We need the lower half of a closed battery box on a small robot. Datum: middle of the deck's top face; x right, y rearward, z up, mm.

The deck has M2.5 screws coming up at (±39, ±30). The cover has inner faces at x = ±44 and y = -35.5 and its lid's underside at z = 27 and rear edge at y = 38.5, but no rear wall; the lid brings down 40 N. Its screw holes are 2.6 wide at the sides (y = 31.3, z = 22.6) and 3.1 in front (x = ±18.75, z = 21.5). Its lid-to-side bends, 1 inside radius, run from y = -26 to 26.

Inside go a pack of 56 × 70 × 19, centred at (13.5, 2), and a board on standoffs at (-30, -29.9), (-38.3, -16.6) and (-23.6, 19). All standoffs need 4.2 holes. Cable grommets need 19 × 8 slots, long in y, at x = -15.2, y = -20.5 and 23. An aerial socket with a 6.35 thread points left at y = 30.5, z = 14.4. Make 2,000 a year.

The tray has to carry the lid, close the rear and give the cover's screws something to bite on. I fold it from 1.5 mm DC01 steel. M2.5 and M2 threads tapped straight into that sheet get 3.3 and 3.75 turns, enough for light cover screws without loose nuts.

Front and rear walls rise to z = 27, so the lid rests on both and the 40 N goes down through the walls. They stand 72 mm apart, 1 mm clear of the pack at each end.

The side screws need a face behind the cover's sides. Two tabs, 18 mm high, fold forward off the rear wall to y = 24.5 for this, and the left one also holds the aerial's socket in a 6.6 mm hole. Their upper front corners would touch the inside of the cover's bends, which start at y = 26, so I cut them back by 3 mm. The holes near bends are drilled after folding, so the brake doesn't distort them.

CAD program (FreeCAD, mm):

```python
"""Box tray. z = 0 is the cover's lower edge, 5 above the deck's top face."""

import FreeCAD as App
import Part
from FreeCAD import Vector

SIDES = (-1, 1)
M2 = 2
M2_5 = 2.5
STANDOFF_D = 4.2
WIRE_SLOT = (19, 8)
SLOT_X = -15.2
RISER_Y = {-1: -20.5, 1: 23}
BOX_L, BOX_W, BOX_H, BOX_T, BOX_R = 91, 74, 23.5, 1.5, 1
BOX_BEND = BOX_R + BOX_T
FOOT_AT = (39, 30)
FEET = [(s * FOOT_AT[0], t * FOOT_AT[1]) for s in SIDES for t in SIDES]
FLOOR_TOP = 1  # above the cover's lower edge
BOX_GAP = 0.2
FRONT_SCREW_X, FRONT_SCREW_Z = 18.75, 16.5
SIDE_SCREW_Y, SIDE_SCREW_Z = 31.3, 17.6
BAY_L = 72
BAY_FRONT = 2 * BOX_T - BOX_W / 2
TRAY_REAR = BAY_FRONT + BAY_L + BOX_T  # outer face of the rear wall; if the robot falls backward, it meets the ground before the plate above the box does
TRAY_X, TRAY_H = BOX_L / 2 - BOX_T - BOX_GAP, BOX_H - BOX_T
FLOOR_Z = FLOOR_TOP - BOX_T
TAB_L, TAB_H, TAB_CHAMFER = 12.5, 18, 3
AERIAL_Y, AERIAL_Z, AERIAL_HOLE = 30.5, 9.4, 6.6
BOARD_HOLES = [(-30, -29.9), (-38.3, -16.6), (-23.6, 19)]


def bend(centre, first, second, length, inner, thickness):
    """A sheet's bend about centre, between the outward directions first and second; it runs along first x second."""
    outer = inner + thickness
    middle = (first + second).normalize()
    section = Part.Wire([
        Part.Arc(centre + first * outer, centre + middle * outer, centre + second * outer).toShape(),
        Part.LineSegment(centre + second * outer, centre + second * inner).toShape(),
        Part.Arc(centre + second * inner, centre + middle * inner, centre + first * inner).toShape(),
        Part.LineSegment(centre + first * inner, centre + first * outer).toShape(),
    ])
    return Part.Face(section).extrude(first.cross(second) * length)


INSIDE_Y = BOX_W / 2 - BOX_T
BACK_X, BACK_Y, APRON_Y, WALL_FOOT = TRAY_X - BOX_BEND, TRAY_REAR - BOX_BEND, INSIDE_Y - BOX_BEND, FLOOR_Z + BOX_BEND
TRAY_HOLES = FEET + BOARD_HOLES


def wire_slot(x, y):
    """A slot through the floor, long along y."""
    r = WIRE_SLOT[1] / 2
    h = WIRE_SLOT[0] / 2 - r
    a, b = Vector(x + r, y - h, FLOOR_Z), Vector(x + r, y + h, FLOOR_Z)
    c, d = Vector(x - r, y + h, FLOOR_Z), Vector(x - r, y - h, FLOOR_Z)
    outline = Part.Wire([
        Part.LineSegment(a, b).toShape(),
        Part.Arc(b, Vector(x, y + h + r, FLOOR_Z), c).toShape(),
        Part.LineSegment(c, d).toShape(),
        Part.Arc(d, Vector(x, y - h - r, FLOOR_Z), a).toShape(),
    ])
    return Part.Face(outline).extrude(Vector(0, 0, BOX_T))


def make_floor(holes):
    width = 2 * (TRAY_X - BOX_GAP)
    floor = Part.makeBox(width, BACK_Y + APRON_Y, BOX_T, Vector(-width / 2, -APRON_Y, FLOOR_Z))
    floor = floor.makeFillet(1.5, [e for e in floor.Edges if e.BoundBox.ZLength > BOX_T / 2])
    cutters = [wire_slot(SLOT_X, y) for y in RISER_Y.values()]
    cutters += [Part.makeCylinder(STANDOFF_D / 2, BOX_T, Vector(x, y, FLOOR_Z)) for x, y in holes]
    return floor.cut(cutters)


def make_tongue(width, length):
    """A wall or tab of the tray, from the end of its bend along y."""
    tongue = Part.makeBox(width, length, BOX_T, Vector(-width / 2, 0, 0))
    corners = [e for e in tongue.Edges if e.BoundBox.ZLength > BOX_T / 2 and e.CenterOfMass.y > length / 2]
    return tongue.makeFillet(1.5, corners)


def make_tab(side):
    """A tab of the rear wall, x upward; its upper corner is cut back from the inside of the cover's bend. The left one carries the aerial."""
    x, y, c = TAB_H / 2, TAB_L, TAB_CHAMFER
    corner = Part.makePolygon([Vector(x + c, y, 0), Vector(x, y + c, 0), Vector(x - c, y, 0),
                               Vector(x, y - c, 0), Vector(x + c, y, 0)])
    tab = make_tongue(TAB_H, TAB_L).cut(Part.Face(corner).extrude(Vector(0, 0, BOX_T)))
    if side < 0:
        aerial = Vector(AERIAL_Z - TRAY_H + TAB_H / 2, BACK_Y - AERIAL_Y, 0)
        tab = tab.cut(Part.makeCylinder(AERIAL_HOLE / 2, BOX_T, aerial))
    inner_or_outer = min(side * TRAY_X, side * (TRAY_X - BOX_T))
    place = App.Placement(Vector(inner_or_outer, BACK_Y, TRAY_H - TAB_H / 2),
                          App.Rotation(Vector(0, 0, 1), Vector(0, -1, 0), Vector(1, 0, 0)))
    return tab.transformed(place.toMatrix())


def make_apron():
    """The tray's front wall, which lies behind the cover's."""
    place = App.Placement(Vector(0, BOX_T - INSIDE_Y, WALL_FOOT), App.Rotation(Vector(1, 0, 0), 90))
    return make_tongue(2 * BACK_X, TRAY_H - WALL_FOOT).transformed(place.toMatrix())


TRAY_THREADS = [*[(M2, Vector(s * TRAY_X, SIDE_SCREW_Y, SIDE_SCREW_Z), Vector(-s, 0, 0)) for s in SIDES],
                *[(M2_5, Vector(s * FRONT_SCREW_X, -INSIDE_Y, FRONT_SCREW_Z), Vector(0, 1, 0)) for s in SIDES]]  # size, mouth, way in

back = Part.makeBox(2 * BACK_X, BOX_T, TRAY_H - WALL_FOOT, Vector(-BACK_X, TRAY_REAR - BOX_T, WALL_FOOT))
sheets = [
    bend(Vector(BACK_X, BACK_Y, WALL_FOOT), Vector(0, 1, 0), Vector(0, 0, -1), 2 * BACK_X, BOX_R, BOX_T),
    back,
    bend(Vector(-BACK_X, -APRON_Y, WALL_FOOT), Vector(0, -1, 0), Vector(0, 0, -1), 2 * BACK_X, BOX_R, BOX_T),
    make_apron(),
]
for s in SIDES:
    sheets.append(bend(Vector(s * BACK_X, BACK_Y, TRAY_H - TAB_H / 2 - s * TAB_H / 2),
                       Vector(s, 0, 0), Vector(0, 1, 0), TAB_H, BOX_R, BOX_T))
    sheets.append(make_tab(s))

tray = make_floor(TRAY_HOLES).multiFuse(sheets).removeSplitter()
tray = tray.cut([Part.makeCylinder(size / 2, BOX_T, mouth, way) for size, mouth, way in TRAY_THREADS])

result = tray
Part.show(result)
```
